Please design the shaft of a direct-drive propeller motor, 7,000 rpm, 200 a year. z = 0 is the rear face of the rear bearing, z forward. On it sit:
- rear bearing, bore 10, z 0 to 8; its inner ring must be clamped from behind, and it alone holds the shaft endwise;
- front bearing, bore 15, z 34.5 to 41.5, tight;
- a loose spacer, bore 15.1, to z 43.5;
- the rotor's bell, bore 15, z 43.5 to 51, pressed on from behind and pulling forward with 250 N;
- the propeller hub, bore 12, z 53.3 to 71, with a 1 mm chamfer at the bore's rear edge and a 20 mm recess behind it;
- the propeller, bore 10, and its clamp, from z 71 to 108 at most.

Between the bearings keep within 19 mm diameter. The propeller bends the shaft with 29 N m; torque passes from bell to hub directly. A spinner needs an M4 thread in the nose.

The bending moment is greatest at the front bearing. At 15 mm the stress there is 29,000 / 331 = 88 MPa, modest for 42CrMo4, quenched and tempered. The shaft is turned from both ends and ground between centres, so all seats share one axis.

From the rear: a 9.99 mm tail ends 0.5 mm inside the bearing, so a screw in its M6 thread clamps the inner ring against the step to the 14 mm body and not the shaft's end. A 2 mm taper leads the front bearing onto its 15.01 mm seat. The bell grips 15.04 mm and stops against a 17 mm flange, which carries the 250 N pull.

Ahead of the flange, an 11.98 mm collar is bonded in the hub, with a 1 mm fillet at its root. If it carried the whole moment alone it would see 172 MPa. The 9.98 mm nose centres propeller and clamp, and holds the M4 thread.

The part in CadQuery (millimetres):

```python
"""Shaft. Its rear end is z = 0, which is z = 0.5 in the brief. Stations (..._AT) run from the motor's rear face, 8 behind the rear bearing's rear face."""

import math
import cadquery as cq

EDGE = 0.3  # broken edges
LEAD_IN = 0.5  # chamfers on seats and bores
DRILL_POINT = 140
PITCH = {4: 0.7, 5: 0.8, 6: 1.0}
REAR_BEARING_AT = 8
REAR_W = 8
FRONT_BEARING_AT = 42.5
RING_AT = 12.5
RING_L = 33
BELL_AT = RING_AT + RING_L
CROWN_Z = 9.5
DOME_Z = 6
PILOT_L = 4
BELL_TOP = CROWN_Z + PILOT_L
HUB_AT = BELL_AT + CROWN_Z
HUB_L = 24
SEAT_AT = HUB_AT + HUB_L
SHAFT_AT, SHAFT_END_AT = 8.5, 117.5
TAIL_D, BODY_D, JOURNAL_D = 9.99, 14, 15.01  # sliding in the rear bearing, free, and tight in the front bearing
PRESS_D, COLLAR_D = 15.04, 11.98  # tight in the bell, bonded in the hub
PROP_PILOT_D = 9.98
TAPER_L, COLLAR_FILLET = 2, 1  # the lead-in to the front journal, and the collar's root
FLANGE_D, FLANGE_L = 17, 2
NOSE_THREAD, NOSE_DRILL = 8, 11  # M4 for a spinner
TAIL_THREAD, TAIL_DRILL = 15, 17  # M6
SHAFT_L = SHAFT_END_AT - SHAFT_AT
BODY_Z = REAR_BEARING_AT + REAR_W - SHAFT_AT
JOURNAL_Z = FRONT_BEARING_AT - LEAD_IN - SHAFT_AT
PRESS_Z = BELL_AT + DOME_Z - SHAFT_AT
FLANGE_Z = BELL_AT + BELL_TOP - SHAFT_AT
COLLAR_Z = FLANGE_Z + FLANGE_L
COLLAR_END_Z = SEAT_AT - EDGE - SHAFT_AT


def tap_drill(d):
    return d - PITCH[d]


def rims(body, *places):
    """The body's circular edges of those diameters at those heights."""
    return body.edges("%CIRCLE").filter(
        lambda e: any(abs(e.radius() - d / 2) < 1e-3 and abs(e.Center().z - z) < 1e-3 for d, z in places)
    )


def turned(points):
    """The (radius, z) profile revolved about Z."""
    return cq.Workplane("XZ").polyline(points).close().revolve(360, (0, 0, 0), (0, 1, 0))


def tapped_hole(d, depth, drill_depth):
    """A hole down from z = 0 with a chamfered mouth and the drill's point; a thread stands at its major diameter."""
    r = tap_drill(d) / 2
    point_l = r / math.tan(math.radians(DRILL_POINT / 2))
    return turned([(0, 0), (0, -drill_depth - point_l), (r, -drill_depth), (r, -depth),
                   (d / 2, -depth), (d / 2, -EDGE), (d / 2 + EDGE, 0)])


nose, tail = tapped_hole(4, NOSE_THREAD, NOSE_DRILL), tapped_hole(6, TAIL_THREAD, TAIL_DRILL)
steps = [(0, 0), (TAIL_D, 0), (TAIL_D, BODY_Z), (BODY_D, BODY_Z), (BODY_D, JOURNAL_Z - TAPER_L), (JOURNAL_D, JOURNAL_Z), (JOURNAL_D, PRESS_Z),
         (PRESS_D, PRESS_Z), (PRESS_D, FLANGE_Z), (FLANGE_D, FLANGE_Z), (FLANGE_D, COLLAR_Z), (COLLAR_D, COLLAR_Z), (COLLAR_D, COLLAR_END_Z),
         (PROP_PILOT_D, COLLAR_END_Z), (PROP_PILOT_D, SHAFT_L), (0, SHAFT_L)]
shaft = turned([(d / 2, z) for d, z in steps])
shaft = rims(shaft, (TAIL_D, 0), (BODY_D, BODY_Z), (PROP_PILOT_D, SHAFT_L)).chamfer(LEAD_IN)
shaft = rims(shaft, (COLLAR_D, COLLAR_END_Z)).chamfer(EDGE)
shaft = rims(shaft, (COLLAR_D, COLLAR_Z)).fillet(COLLAR_FILLET)
shaft = shaft.cut(tail.rotate((0, 0, 0), (1, 0, 0), 180)).cut(nose.translate((0, 0, SHAFT_L)))

result = shaft
```
